Upper half of a child's hand control. Datum: box underside z = 0; x from the box's middle toward the buttons.

- Whole box at most 80 x 36 x 28.
- Two AA cells, 14.5 x 50.5, along x; axes y ±7.25, z 8.55.
- Link contact, 27.8 wide, back at x -31.5; its 0.3 ear lies under z 17.3, with a 1.8 hole at x -28, y 0, to be held for good.
- Two end contacts, 12.4 wide, tops z 15.5, backs x 21.4.
- Buttons at x 28.7, y ±7.5: caps 6.2, shoulders 8.4 across at z 16.7.
- Underside parts meet it at z 3.5. Their 1.7 screw stands at x 28.7, y 0, from z 12 to 17.3.
- The door's latch, 5.6 wide, hooks over z 9.5 at the far end; its 3 mm thumb pad shows.
- Two 1 mm leads leave at the button end.
- 50,000 a year.

Two cells side by side and two 1.2 mm walls need 31.4 mm, so the box is 32 wide. Cells, contacts and buttons in line make it 70 long. The roof is 18.5 mm high over the cells and steps up to 21.5 mm, for longer button guides.

It is one ABS moulding that holds the contents without fasteners. Ribs trap the contacts front and back, and two cradle ribs of 7.4 mm radius steady the cells. The guides' bores are 6.5 mm, too small for the buttons' shoulders. The link's ear goes over a 1.6 mm stud, whose end is melted to a 3 mm head.

A battery toy must show polarity and voltage in its cell bay, and for two cells their shape too; a plain roof would show none of these. So the roof's inner face bears over each cell a small outline of it with a +, a - and "1.5 V", raised 0.3 mm: the plus toward the buttons at y 7.25, and toward the far end at y -7.25. These marks lie between the cradle ribs and reach down to z 17.0, 1.2 mm above the thickest cell. They are read from below with the cells out.

The screw cuts into a 1.35 mm pilot between the buttons. At the far end a thumb hollow meets the latch slot and leaves the ledge at z 9.5; both open along z, so the mould needs no slide. A notch 0.8 mm high at the seam pinches the 1 mm leads.

CAD program (CadQuery, mm):

```python
"""Box shell."""

from math import atan2, radians, tan
import cadquery as cq

SIDES = (-1, 1)
LEAD_IN = 0.3
DRAFT = 1
RIB_DRAFT = 0.5
BOX_L, BOX_W = 70, 32
BOX_LOW, BOX_HIGH, SEAM_Z = 18.5, 21.5, 3.5
BOX_CORNER = 5
BOX_EDGE = 2
WALL = 1.2
RAMP_X, RAMP_RUN, RAMP_FOOT = 17.5, 3, 3
SCOOP_W, SCOOP_DEPTH, LEDGE_Z = 7.4, 2.2, 9.5
LATCH_W = 5.6
LATCH_TOP = 12.2
LATCH_LEAD, LATCH_MOUTH = 0.25, 0.6  # ramp and chamfer inside the end wall
THUMB_W = 3
THUMB_PLAY = 0.2
BOX_PLAY = 0.1
BUTTON_X = 28.7
BUTTON_Y = 7.5
BUTTON_BORE = 6.5
GUIDE_D = 8.6
GUIDE_Z = 17
CORD_D = 1
CORD_PINCH = 0.2
CELL_L = 50.3
CELL_Y, CELL_Z, CRADLE_R, CRADLE_X, CRADLE_Z = 7.25, 8.55, 7.4, (-20, 8), 12
RIB_T, KEEPER_Z, KEEPER_LAP, BACKER_Z, BACKER_Y = 1, 11, 1.6, 5, (5.2, 9.3)
CONTACT_T = 0.3
CONTACT_TOP = 15.5
CONTACT_W = 12.4
DIMPLE_H = 0.6
LINK_X = -31.5
LINK_W = 27.8
SPRING_ROOM = 1.4
STUD_X = LINK_X + 3.5
STUD_D = 1.6
STUD_HEAD_D = 3
STUD_HEAD_H = 0.7
ROOF_Z = BOX_LOW - WALL
CONTACT_X = LINK_X + 2 * CONTACT_T + SPRING_ROOM + CELL_L + DIMPLE_H  # backs of the two end contacts
PARTITION_X = CONTACT_X + 1.6
SMALL_PILOT = 1.35
SMALL_BOSS_D = 3.5
CASE_TUBE_Z = 12
CASE_PILOT_L = 8
MARK_L, MARK_W, MARK_NIP_L, MARK_NIP_W = 22.4, 6.6, 0.6, 2.4  # a cell's outline, in proportion
MARK_H, MARK_LINE = 0.3, 0.5


def cored_hole(d, depth, mouth):
    """A hole with draft, d across at its mouth; it runs upward."""
    return cq.Solid.makeCone(d / 2, d / 2 - depth * tan(radians(RIB_DRAFT)), depth, cq.Vector(*mouth))


def box_plan(inset):
    return cq.Sketch().rect(BOX_L - 2 * inset, BOX_W - 2 * inset).vertices().fillet(BOX_CORNER - inset)


def shell_skin(inset):
    """The stepped body above the seam, or the room that lies inset inside it."""
    ramp = RAMP_X + inset * tan(atan2(BOX_HIGH - BOX_LOW, RAMP_RUN) / 2)
    points = [(-BOX_L, 0), (BOX_L, 0), (BOX_L, BOX_HIGH - inset), (ramp + RAMP_RUN, BOX_HIGH - inset), (ramp, BOX_LOW - inset), (-BOX_L, BOX_LOW - inset)]
    side = (
        cq.Sketch()
        .polygon(points + points[:1])
        .vertices(cq.selectors.NearestToPointSelector((ramp, BOX_LOW - inset, 0)))
        .fillet(RAMP_FOOT + inset)
    )
    profile = cq.Workplane("XZ", origin=(0, BOX_W, 0)).placeSketch(side).extrude(2 * BOX_W)
    return (
        cq.Workplane(origin=(0, 0, SEAM_Z))
        .placeSketch(box_plan(inset))
        .extrude(BOX_HIGH + 1 - SEAM_Z, taper=DRAFT)
        .intersect(profile)
        .edges()
        .filter(lambda e: e.BoundingBox().zmin > BOX_LOW - inset - 0.01)
        .filter(lambda e: abs(e.Center().y) > 1 or abs(e.Center().x) > BOX_L / 2 - BOX_CORNER)
        .fillet(BOX_EDGE - inset)
    )


INNER_X = BOX_L / 2 - WALL


def scoop(grown):
    """The thumb's hollow above the latch's ledge, or its backing."""
    foot = LEDGE_Z - grown
    low, high = [grown + (z - LEDGE_Z) * tan(radians(RIB_DRAFT)) for z in (foot, BOX_HIGH)]
    return (
        cq.Workplane(origin=(-BOX_L / 2, 0, foot))
        .ellipse(SCOOP_DEPTH + low, SCOOP_W / 2 + low)
        .workplane(offset=BOX_HIGH - foot)
        .ellipse(SCOOP_DEPTH + high, SCOOP_W / 2 + high)
        .loft()
    )


def shell_room():
    """What the core leaves free: the room less its ribs, boss and button guides"""
    spread = BOX_HIGH * tan(radians(RIB_DRAFT))

    def ribs(z, spots):
        solids = []
        for x0, x1, y0, y1 in spots:
            length, width = abs(x1 - x0), abs(y1 - y0)
            rib = (
                cq.Workplane(origin=((x0 + x1) / 2, (y0 + y1) / 2, z))
                .rect(length, width)
                .workplane(offset=BOX_HIGH)
                .rect(length + 2 * spread, width + 2 * spread)
                .loft()
            )
            solids.append(rib.val())
        return cq.Compound.makeCompound(solids)

    def ease(z):
        return (CONTACT_TOP - z) * tan(radians(RIB_DRAFT))  # ribs close on the contacts at their top edge

    backers = [(side * y - RIB_T / 2, side * y + RIB_T / 2) for side in SIDES for y in BACKER_Y]
    near, far = LINK_X + CONTACT_T + ease(KEEPER_Z), CONTACT_X - CONTACT_T - ease(KEEPER_Z)
    outer_keepers = [(side * (LINK_W / 2 - KEEPER_LAP), side * BOX_W) for side in SIDES]
    inner_keeper = CELL_Y - CONTACT_W / 2 + KEEPER_LAP
    divider, fence = CELL_Y - CONTACT_W / 2 - 2 * BOX_PLAY, CELL_Y + CONTACT_W / 2 + 2 * BOX_PLAY
    cradles = cq.Workplane(obj=ribs(CRADLE_Z, [(x - RIB_T / 2, x + RIB_T / 2, -BOX_W, BOX_W) for x in CRADLE_X]))
    for side in SIDES:
        cradles = cradles.cut(cq.Workplane("YZ", origin=(-BOX_L / 2, side * CELL_Y, CELL_Z)).circle(CRADLE_R).extrude(BOX_L))
    room = shell_skin(WALL).cut(cradles).cut(scoop(RIB_T))
    for z, spots in (
        (SEAM_Z, [(PARTITION_X - RIB_T / 2, PARTITION_X + RIB_T / 2, -BOX_W, BOX_W)]),
        (BACKER_Z, [(-BOX_L, LINK_X - ease(BACKER_Z), *y) for y in backers] + [(CONTACT_X + ease(BACKER_Z), PARTITION_X, *y) for y in backers]),
        (KEEPER_Z, [(near, near + RIB_T, *y) for y in outer_keepers] + [(far - RIB_T, far, *y) for y in outer_keepers + [(-inner_keeper, inner_keeper)]]),
        (KEEPER_Z, [(far - RIB_T / 2, PARTITION_X, *y) for y in ((-BOX_W, -fence), (-divider, divider), (fence, BOX_W))]),
        (CONTACT_TOP, [(-BOX_L, near + RIB_T / 2, *y) for y in backers] + [(far - RIB_T / 2, PARTITION_X, *y) for y in backers]),
        (GUIDE_Z, [(BUTTON_X, BOX_L, side * BUTTON_Y - GUIDE_D / 3, side * BUTTON_Y + GUIDE_D / 3) for side in SIDES]),
    ):
        room = room.cut(ribs(z, spots))
    for z, spots, d in (
        (CASE_TUBE_Z, [(BUTTON_X, 0)], SMALL_BOSS_D),
        (GUIDE_Z, [(BUTTON_X, side * BUTTON_Y) for side in SIDES], GUIDE_D),
    ):
        for x, y in spots:
            room = room.cut(cq.Solid.makeCone(d / 2, d / 2 + spread, BOX_HIGH, cq.Vector(x, y, z)))
    return room


LATCH_SLOT_X = -INNER_X + BOX_PLAY


def latch_slot():
    """The room for the latch. Its chamfer catches the tip of the tilted latch, and its ramp makes up for the tilt."""
    back, top = LINK_X + CONTACT_T, LATCH_TOP + LEAD_IN
    half = LATCH_W / 2 + LEAD_IN
    return (
        cq.Workplane("XZ", origin=(0, half, 0))
        .polyline([(-INNER_X - LATCH_LEAD, SEAM_Z + LATCH_MOUTH), (-INNER_X - LATCH_MOUTH, SEAM_Z), (back, SEAM_Z), (back, top), (LATCH_SLOT_X, top),
                   (LATCH_SLOT_X, LEDGE_Z - LEAD_IN)])
        .close()
        .extrude(2 * half)
    )


def thumb_slot():
    """Passes the latch's thumb pad through the end wall, between the two ledges."""
    half = THUMB_W / 2 + THUMB_PLAY
    mouth = half + (LEDGE_Z - SEAM_Z) * tan(radians(DRAFT))
    side = [(mouth + LEAD_IN, SEAM_Z), (mouth, SEAM_Z + LEAD_IN), (half, LEDGE_Z)]
    return (
        cq.Workplane("YZ", origin=(-INNER_X - 2 * WALL, 0, 0))
        .polyline(side + [(-y, z) for y, z in reversed(side)])
        .close()
        .extrude(4 * WALL)
    )


def cell_mark():
    """A cell's outline with its poles and voltage; the plus is toward +x."""
    bars = [
        (-8.5, 0, 2.4, MARK_LINE), (8.5, 0, 2.4, MARK_LINE), (8.5, 0, MARK_LINE, 2.4),  # minus and plus
        (-4.35, 0, MARK_LINE, 3.6), (-4.7, 1.55, 1.2, MARK_LINE), (-2.85, -1.55, MARK_LINE, MARK_LINE),  # 1 and its point
        *[(-0.6, y, 2.2, MARK_LINE) for y in (-1.55, 0, 1.55)], (-1.45, 0.775, MARK_LINE, 2.05), (0.25, -0.775, MARK_LINE, 2.05),  # 5
    ]
    mark = (
        cq.Sketch()
        .rect(MARK_L, MARK_W)
        .push([(MARK_L / 2, 0)])
        .rect(2 * MARK_NIP_L, MARK_NIP_W)
        .reset()
        .rect(MARK_L - 2 * MARK_LINE, MARK_W - 2 * MARK_LINE, mode="s")
    )
    for x, y, length, height in bars:
        mark = mark.push([(x, y)]).rect(length, height).reset()
    mark = mark.polygon([(2.85, -1.8), (3.35, -1.8), (4.6, 1.8), (4.05, 1.8), (3.1, -0.9), (2.15, 1.8), (1.6, 1.8), (2.85, -1.8)])  # V
    return mark.clean()


shell = shell_skin(0).cut(shell_room())
for hollow in (scoop(0), latch_slot(), thumb_slot()):
    shell = shell.cut(hollow)

# the stud that keeps the link contact in: its head is melted from a plain pin
stud = (
    cq.Workplane(origin=(STUD_X, 0, ROOF_Z))
    .circle(STUD_D / 2)
    .extrude(-CONTACT_T)
    .faces("<Z")
    .workplane()
    .circle(STUD_HEAD_D / 2)
    .extrude(STUD_HEAD_H)
)
shell = shell.union(stud)

for side in SIDES:
    shell = shell.cut(cored_hole(BUTTON_BORE, BOX_HIGH - GUIDE_Z, (BUTTON_X, side * BUTTON_Y, GUIDE_Z)))
shell = (
    shell.edges("%CIRCLE")
    .filter(lambda e: abs(2 * e.radius() - BUTTON_BORE) < 1e-4 and abs(e.Center().z - GUIDE_Z) < 1e-3)
    .chamfer(LEAD_IN)
)
shell = shell.cut(cored_hole(SMALL_PILOT, CASE_PILOT_L, (BUTTON_X, 0, CASE_TUBE_Z)))

# the notch pinches both wires against the base's rim, and is too low for the knots behind it
notch = cq.Workplane(origin=(INNER_X, 0, SEAM_Z)).box(4 * WALL, 2 * (CORD_D + CORD_PINCH), CORD_D - CORD_PINCH, centered=(True, True, False))
shell = shell.cut(notch)

# the marks under the roof are read from below, and each is turned as its cell lies
for side in SIDES:
    place = cq.Plane(origin=(sum(CRADLE_X) / 2, side * CELL_Y, ROOF_Z), xDir=(side, 0, 0), normal=(0, 0, -1))
    shell = shell.union(cq.Workplane(place).placeSketch(cell_mark()).extrude(MARK_H))

result = shell
```
